- Carries the tyre of a drive wheel on a grass robot.
- Tyre: a rubber band with a 362 bore, 114 wide, bonded on.
- Web: a 5 thick aluminium disc, cut to suit the bore. Its outer face lies 32 inside the tyre's outer edge.
- Cover: a plastic dish of at most 356 diameter slips into the outer end.
- The wheel carries about 500 N and up to 60 N m.
- Mass counts, as the machine is lifted by hand.
- Rain and paint. 300 a year, two on each machine.

The tyre fixes the outside at 362 mm and the cover needs more than 356 inside, so less than 3 mm is left for the wall. I use 2.5 mm, which leaves the cover at least 0.5 mm all round.

A spun or cast rim would need its own tool. A strip of 5052 rolled into a ring and welded at its seam needs none, and the same alloy welds to the web. The seam must be ground flush inside and out, because a bead would use up the cover's 0.5 mm and hold the tyre off the metal. The hoop weighs 0.84 kg; in steel it would be 2.5 kg.

It is 111 mm wide, so the rubber covers both metal edges, by 2 mm on the inside and 1 mm on the outside. It has no flanges, because the bond holds the tyre. That keeps it a plain cylinder that can be rolled from a straight strip.

The part in CadQuery (millimetres):

```python
"""Rim hoop. z runs outward along the axle from the machine's middle; the tyre's outer edge is at z = 327."""

import cadquery as cq

RIM_D = 362
RIM_T = 2.5
RIM_Y = (215, 326)

result = (
    cq.Workplane("XY", origin=(0, 0, RIM_Y[0]))
    .circle(RIM_D / 2)
    .circle(RIM_D / 2 - RIM_T)
    .extrude(RIM_Y[1] - RIM_Y[0])
)
```
